Children pose this toy robot's right arm, pull it off and push it back on, so it has to hold any angle under its own weight and let go before it breaks. Its socket lies in the body's flank, 36.5 mm above the floor, on an axis that rises 16.5° outward; measured inward from the mouth, it is a funnel from 6.4 to 5.2 mm across in the first 1 mm, then a 5.2 bore to 2.6 mm, then a room 6.5 across that opens into the hollow body. The flank lies within a sphere of 66 mm radius that touches the mouth and is centred on the axis, the arm swings about 90° forward and back until the helmet stops it, the retailer's tray leaves 24 mm outward from the mouth, and 200,000 right arms are needed a year.

A peg that snaps in and out of a rigid bore by hand wants a soft material, so the arm is injection moulded in TPE of 75 Shore A.

The peg is 5.4 mm across in the 5.2 mm bore. An arm of about 2.5 g with its weight 20 mm out needs 0.5 mN·m to hold its pose; the squeeze gives an estimated 30. Behind the bore sits a 6 mm bead with a square back, which keeps the arm in, and a tapered nose that leads it in. The pull-off force, estimated at 50 N, needs a test on first mouldings. A 7.2 mm collar hides the funnel.

The inner side is hollowed to a 66 mm radius with 0.2 mm of clearance, so the arm passes close to the flank through its whole swing. The hand reaches about 36 mm from the shoulder. Upper arm and forearm are cored from behind, which saves material and cooling time and leaves the front whole.

The model, in FreeCAD:

```python
"""Right arm."""

import math
import FreeCAD as App
import Part
from FreeCAD import Vector

DRAFT = 0.6
SHOULDER_RISE = 16.5
FLANK_R = 66
FLANK_GAP = 0.2
FLANK_REACH = 36
BALL_OUT, BALL_R = 1.5, 4.55
UPPER_SPLAY, FORE_SPLAY, ELBOW = 26, 20.5, (6.75, -10.3)  # the elbow (x, z) from the shoulder
UPPER_ARM = [(0, 1), (3.6, 1), (3.9, 2.6), (4.5, 4.7), (4.3, 5), (3.9, 5.1), (4, 5.7), (4.7, 5.8), (4.95, 6.2), (5.25, 8.6), (5.05, 8.9), (4.6, 9),
             (4.7, 9.6), (5.2, 9.7), (5.45, 10.1), (5.6, 12), (5.2, 14), (0, 14)]  # (radius, length)
FOREARM = [(0, -0.4), (5.4, -0.4), (6.1, 0.3), (6.25, 5.5, 4.8, 15.3), (4.4, 15.7), (0, 15.7)]
ARM_PLATE = [(0, 0.1), (6.2, 0.1), (6.9, 0.9), (6.85, 5.5, 5.5, 14.6), (0, 14.6)]
ARM_PLATE_EDGE = [(3.1, -1), (3.1, 4.2), (4.3, 4.5), (4.2, 9), (3.1, 9.2), (2.6, 16), (9, 16), (9, -1)]  # (outward, length)
ARM_PLATE_BEVEL = 15
ARM_RIVETS, ARM_RIVET_R = [(1.1, 5.4, 4), (1.1, 5.25, 7.2), (1.1, 4.85, 10.5)], 1.2  # (outward, forward, length)
ARM_SPOT, ARM_SPOT_D, ARM_SPOT_DEEP = (-3.3, 7.2), 2.6, 0.2  # a round sunk spot on the front: (outward, length)
PALMS = [(11.6, 0, -26.1, 3.2), (13.9, 0, -25.4, 2.6)]  # (x, y, z) from the shoulder, radius
FINGERS = [((14.4, -0.6, -25), (16.7, -5, -24.3), 1.7), ((14, -0.3, -26.2), (16.2, -3.3, -29.3), 1.75),
           ((12.7, 0, -27), (14, 0, -31.6), 1.7), ((11.5, 0.7, -27), (11.7, 2.2, -31.7), 1.55)]  # root, tip, radius
FINGER_TIP, KNUCKLE_W = 0.95, 0.2  # from the knuckle's groove to the middle of the round tip; the width of the groove's flank
PEG_D = 5.4
PEG_LONG = 2.7
PEG_COLLAR = 7.2
BEAD_D, BEAD_LAND, BEAD_LONG = 6, 0.4, 2.8  # the arms are removable: the bead snaps through its socket by hand, both ways
PEG = [(0, 1), (PEG_COLLAR / 2, 1), (PEG_COLLAR / 2, 0.05), (PEG_D / 2, 0.05), (PEG_D / 2, -PEG_LONG), (BEAD_D / 2, -PEG_LONG), (BEAD_D / 2, -PEG_LONG - BEAD_LAND),
       (PEG_D / 2 - 0.5, -PEG_LONG - BEAD_LONG), (0, -PEG_LONG - BEAD_LONG)]  # collar, shank, bead and lead-in
UPPER_CORE, FORE_CORE = (3.6, 5.5, 9.5, 2), (5, 5, 11, 2.6)  # cored from behind: width, from, to, depth past the axis


def tan(degrees):
    return math.tan(math.radians(degrees))


def outline(path, z=0):
    """The closed wire through a list of corners and arcs."""
    edges = []
    here = path[0]
    for entry in path[1:]:
        start, end = Vector(*here, z), Vector(*entry[-2:], z)
        if len(entry) == 4:
            edges.append(Part.Arc(start, Vector(*entry[:2], z), end).toShape())
        else:
            edges.append(Part.LineSegment(start, end).toShape())
        here = entry[-2:]
    if here != path[0]:
        edges.append(Part.LineSegment(Vector(*here, z), Vector(*path[0], z)).toShape())
    return Part.Wire(edges)


def turned(path, origin=Vector(0, 0, 0), axis=Vector(0, 0, 1), seam=Vector(1, 0, 0)):
    """An outline (radius, height) turned about an axis."""
    body = Part.makeSolid(Part.Face(outline(path)).revolve(Vector(0, 0, 0), Vector(0, 1, 0), 360))
    place = App.Placement(origin, App.Rotation(seam, axis, seam.cross(axis), "XYZ"))
    return body.transformed(place.toMatrix())


def block(x, y, z, draft=DRAFT, r=1):
    """A box over three spans, rounded by r, that widens by its draft from the first end of z to the second."""
    wires = []
    for place, more in zip(z, (0, abs(z[1] - z[0]) * tan(draft))):
        x0, x1, y0, y1 = x[0] - more, x[1] + more, y[0] - more, y[1] + more
        c = r + more
        k = c * (1 - math.sqrt(0.5))
        wires.append(outline([(x0 + c, y0), (x1 - c, y0), (x1 - k, y0 + k, x1, y0 + c),
                              (x1, y1 - c), (x1 - k, y1 - k, x1 - c, y1),
                              (x0 + c, y1), (x0 + k, y1 - k, x0, y1 - c),
                              (x0, y0 + c), (x0 + k, y0 + k, x0 + c, y0)], place))
    return Part.makeLoft(wires, True, True)


def shoulder_axis():
    return Vector(math.cos(math.radians(SHOULDER_RISE)), 0, math.sin(math.radians(SHOULDER_RISE)))


def limb_plane(origin, splay):
    """x points outward and y down the limb; z points to the back."""
    a = math.radians(splay)
    x_dir, y_dir = Vector(math.cos(a), 0, math.sin(a)), Vector(math.sin(a), 0, -math.cos(a))
    return App.Placement(origin, App.Rotation(x_dir, y_dir, Vector(0, 1, 0), "XYZ"))


def along(path, plane):
    """An outline turned about the limb."""
    return turned(path, plane.Base, plane.Rotation.multVec(Vector(0, 1, 0)), plane.Rotation.multVec(Vector(-1, 0, 0)))


def about_shoulder(path):
    """An outline turned about the shoulder's axis."""
    return turned(path, axis=shoulder_axis(), seam=shoulder_axis().cross(Vector(0, 1, 0)))


def flank():
    """The hollow that lets the arm swing past the torso."""
    dish = lambda r: (r, FLANK_GAP - FLANK_R + math.sqrt(FLANK_R ** 2 - r * r))
    return [dish(0), (*dish(FLANK_REACH / 2), *dish(FLANK_REACH)), (0, -FLANK_REACH / 2)]


def make_right_arm():
    """The origin is where the shoulder's axis leaves the torso."""
    upper = limb_plane(shoulder_axis() * BALL_OUT, UPPER_SPLAY)
    fore = limb_plane(Vector(ELBOW[0], 0, ELBOW[1]), FORE_SPLAY)

    arm = along([(0, -BALL_R), (BALL_R, 0, 0, BALL_R)], upper)
    arm = arm.fuse(along(UPPER_ARM, upper))
    arm = arm.fuse(along(FOREARM, fore))

    edge = []
    for y in (-8, 0, 8):
        points = [Vector(x + abs(y) * tan(ARM_PLATE_BEVEL) - 1.3, long, y) for x, long in ARM_PLATE_EDGE]
        edge.append(Part.makePolygon(points + points[:1]))
    plate = Part.makeLoft(edge, True, True).transformed(fore.toMatrix())
    arm = arm.fuse(along(ARM_PLATE, fore).common(plate))

    spot = Part.makeCone(ARM_SPOT_D / 2, ARM_SPOT_D / 2 + 10 * tan(DRAFT), 10, Vector(*ARM_SPOT, 0), Vector(0, 0, -1))
    spot = spot.transformed(fore.toMatrix())
    arm = arm.cut(spot.cut(along(FOREARM, fore).translated(Vector(0, ARM_SPOT_DEEP, 0))))

    for x, forward, long in ARM_RIVETS:
        arm = arm.fuse(Part.makeSphere(ARM_RIVET_R, fore.multVec(Vector(x, long, -forward))))
    for *at, r in PALMS:
        arm = arm.fuse(Part.makeSphere(r, Vector(*at)))
    for root, tip, r in FINGERS:
        way = Vector(*tip) - Vector(*root)
        length = way.Length
        knuckle = length - FINGER_TIP
        finger = [(0, 0), (r - 0.15, 0), (r, knuckle - KNUCKLE_W), (math.sqrt(r * r - FINGER_TIP ** 2), knuckle), (r, length, 0, length + r)]
        seam = way.cross(Vector(0, 1, 0)).normalize()
        arm = arm.fuse(turned(finger, Vector(*root), way.normalize(), seam))

    arm = arm.cut(about_shoulder(flank()))
    arm = arm.fuse(about_shoulder(PEG))
    for plane, (wide, start, end, deep) in ((upper, UPPER_CORE), (fore, FORE_CORE)):
        core = block((0.4 - wide / 2, 0.4 + wide / 2), (start - wide / 2, end + wide / 2), (-deep, 10), 2, wide / 2 - 0.4)
        arm = arm.cut(core.transformed(plane.toMatrix()))
    return arm.removeSplitter()


result = make_right_arm()
Part.show(result)
```
